Droplets from a pipette must not get into the controller that sucks on it. Design the insert that stops them while letting air through both ways.

It lives in a round plastic bore. Take the bore's floor as datum: the diameter is 5.6 mm there and grows evenly to 6.1 mm at 25.4 mm, where a chamfer opens to 7.1 mm at the mouth. The floor has a central air hole of 3.5 mm. The insert is pushed in from the mouth and should rest on the floor.

Suction of 30 kPa pulls it toward the mouth, and only its own hold in the bore may resist. Blow-out at 30 kPa presses it onto the floor. It normally stays dry, works from -20 to +50 °C and is sterilised by radiation. It is thrown away after one use, so it must be very cheap: 5 million a year, one per pipette.

A plain cylinder of firm bonded polyolefin fibre can do the whole job: the pores pass air and catch droplets, and the fibre's spring holds it in place. It is cut square from round rod, so it needs no mould and has no right way round.

The free diameter is 6.5 mm. That enters the 7.1 mm chamfer easily, then is squeezed by 14% at the floor and 11% at its upper end. The length is 10 mm, which keeps it in the narrow part of the bore.

Over the 5.8 mm bore at its upper end, 30 kPa pulls with 0.8 N. The grip is estimated at 2.2 N and has to be tested, also in the cold. Blow-out is carried by the floor, which leaves a ledge about 1 mm wide round the air hole. Airflow and droplet stopping depend on the plug's pores and need testing too.

CAD program (build123d, mm):

```python
"""Filter plug."""

from build123d import *

PLUG_LENGTH = 10
PLUG_D = 6.5

with BuildPart() as plug:
    with BuildSketch(Plane.YZ):
        Circle(PLUG_D / 2)
    extrude(amount=PLUG_LENGTH)

result = plug.part
```
